A linear actuator is greased at most twice a year. Between greasings, something on each end of its slider has to keep the screw and both ball tracks wet.

Sizes in mm from the rail's base (z = 0) and centre (y = 0):

- Screw: 15 across, lead 20, right hand, axis at z 30, with a ball groove of 1.65 radius on a 15.5 circle; up to 1,800 rpm. The nut keeps the groove in step with the slider: seen from outside, it crosses the piece's inner face 36° to the left of top, at either end.
- Ball tracks: 4.76 wide arches centred at y ±30.7, z 22, in a channel 62 wide. Below z 16.1 the channel's sides slope in, 30° from level, to a floor 44.4 wide at z 11.
- It lies between two flat faces 8 apart along the travel.
- Two fixed collar heads, 8.5 across, pass through at y ±21.75, z 30. They carry the clamping force.
- Room: z from 14 to 49.
- Dust, two shifts, 10 to 40 °C.
- 1,600 a year.

The piece must store oil and touch every running surface lightly. A soft, porous TPE moulded with 70% of oil in it does both, with no reservoir or wick. It is left solid, because its volume is the store: about 10 cm³.

Contact comes from small interferences. The bore is 0.1 tight all round the screw, with a helical tooth that fills the ball groove, since a plain bore would leave the groove dry. The lips are 5.06 wide at the inner face, 0.15 tight a side in the tracks, and draft brings that to about 0.06 at the outer face. More grip would add drag.

It is moulded 8.2 thick for the 8 mm space, so it stays lightly squeezed between its neighbours. The 8.6 holes clear the collar heads by at least 0.05 all round. The body stays inside the channel, so only the lips touch the rail. The soft material lets the moulding be stripped off the core that forms the tooth.

CAD program (CadQuery, mm):

```python
"""Lubricator. A soft, porous resin full of oil. It presses on the screw, in its ball groove and in both tracks, and keeps them wet."""

import math
import cadquery as cq

HAUNCH = 30
AXIS_Z = 30
CONTACT = math.radians(45)  # of every ball on its tracks
TRACK_Y, TRACK_Z = 30.7, 22
GUIDE_BALL = 4.762
SCREW_D, LEAD = 15, 20
SCREW_BALL, BALL_CIRCLE = 3.175, 15.5
ARCH_R, SCREW_PLAY = 1.65, 0.02  # the gothic arch's flanks, and the axial play
ARCH_OFFSET = (ARCH_R - SCREW_BALL / 2) * math.sin(CONTACT) - SCREW_PLAY / 8
CIRCUIT_TURNS = 1.5
SLIDER_L = 80
SLIDER_BOTTOM = 15.2
SKIRT_W = 60.8
BELLY_W = 54
WAIST_Z = (30, 45)
SKIRT_Z = SLIDER_BOTTOM + (SKIRT_W - BELLY_W) / 2 * math.tan(math.radians(HAUNCH))
POCKET_X = -LEAD / 2  # so that the screw's groove meets both ends of the slider alike, and one seal and one lubricator suit both
LEG_X = CIRCUIT_TURNS * LEAD / 2
CAP_T = 12
LUBE_T = 8
STACK_W, SHELF_Z, CROWN_W, CROWN_Z, STACK_R = 59, 36, 28, 45, 1.5
STACK_SCREWS = 43.5
LUBE_HOLE = 8.6
DRAFT, PIN_DRAFT = 0.6, 1
LUBE_GRIP, LUBE_LIP, LUBE_SQUEEZE = 0.1, GUIDE_BALL + 0.3, 0.2  # it is moulded tight on the screw, in the tracks and between cap and seal
SIDES = (1, -1)


def both_sides(half):
    return half + [(-y, z) for y, z in reversed(half)]


def ball_groove(way, grow=0.0):
    """One turn of the gothic groove about x, from +y at x = 0; way is 1 in the shaft and -1 in the nut."""
    path = cq.Wire.makeHelix(LEAD, LEAD, BALL_CIRCLE / 2).moved(cq.Location(cq.Plane.named("YZ")))
    start = cq.Plane(origin=(0, BALL_CIRCLE / 2, 0), xDir=(0, 1, 0), normal=(LEAD, 0, math.pi * BALL_CIRCLE))
    radius = ARCH_R + grow
    half = math.sqrt(radius**2 - ARCH_OFFSET**2)
    middle = way * ARCH_OFFSET
    return (
        cq.Workplane(start)
        .moveTo(middle + half, 0)
        .threePointArc((middle, radius - ARCH_OFFSET), (middle - half, 0))
        .threePointArc((middle, ARCH_OFFSET - radius), (middle + half, 0))
        .close()
        .sweep(cq.Workplane(obj=path), isFrenet=True)
    )


STACK_HOLES = [(s * STACK_SCREWS / 2, AXIS_Z) for s in SIDES]


def stack_blank(thickness, lip):
    """The outer body of cap, lubricator or seal: x = 0 is the face toward the slider; the lips run in the rail's tracks."""
    waist = WAIST_Z[0] + (SKIRT_W - STACK_W) / 2
    # the skirt reaches 1 mm into the upper body
    skirt = (
        cq.Workplane("YZ")
        .polyline(both_sides([
            (BELLY_W / 2, SLIDER_BOTTOM), (SKIRT_W / 2, SKIRT_Z),
            (SKIRT_W / 2, WAIST_Z[0]), (STACK_W / 2 - 1, waist + 1)]))
        .close()
        .extrude(thickness, taper=DRAFT)
    )
    outline = both_sides([
        (STACK_W / 2, TRACK_Z), (STACK_W / 2, SHELF_Z), (CROWN_W / 2, SHELF_Z), (CROWN_W / 2, CROWN_Z)])
    upper = (
        cq.Workplane("YZ")
        .placeSketch(cq.Sketch().polygon(outline + outline[:1]).vertices("not <Y").fillet(STACK_R))
        .extrude(thickness, taper=DRAFT)
    )
    lips = (
        cq.Workplane("YZ")
        .center(0, TRACK_Z)
        .slot2D(2 * TRACK_Y + lip, lip)
        .extrude(thickness, taper=DRAFT)
    )
    return skirt.union(upper).union(lips)


def wiper_bore(start, length, grip):
    """The screw's room in a soft piece that begins at the slider's x = start: tight all round, with a tooth that fills the ball groove."""
    x = start + (length - LEAD) / 2
    tooth = (
        ball_groove(1, grow=grip)
        .rotate((0, 0, 0), (1, 0, 0), 360 * (x - POCKET_X - LEG_X) / LEAD)
        .translate((x - start, 0, AXIS_Z))
    )
    return (
        cq.Workplane("YZ")
        .center(0, AXIS_Z)
        .circle(SCREW_D / 2 - grip)
        .extrude(length)
        .cut(tooth)
    )


thickness = LUBE_T + LUBE_SQUEEZE
# moulded holes, drawn toward x = 0
core_pins = (
    cq.Workplane("YZ")
    .pushPoints(STACK_HOLES)
    .circle(LUBE_HOLE / 2 + thickness * math.tan(math.radians(PIN_DRAFT)))
    .extrude(thickness, taper=PIN_DRAFT)
)

result = (
    stack_blank(thickness, LUBE_LIP)
    .cut(wiper_bore(SLIDER_L / 2 + CAP_T, thickness, LUBE_GRIP))
    .cut(core_pins)
)
```
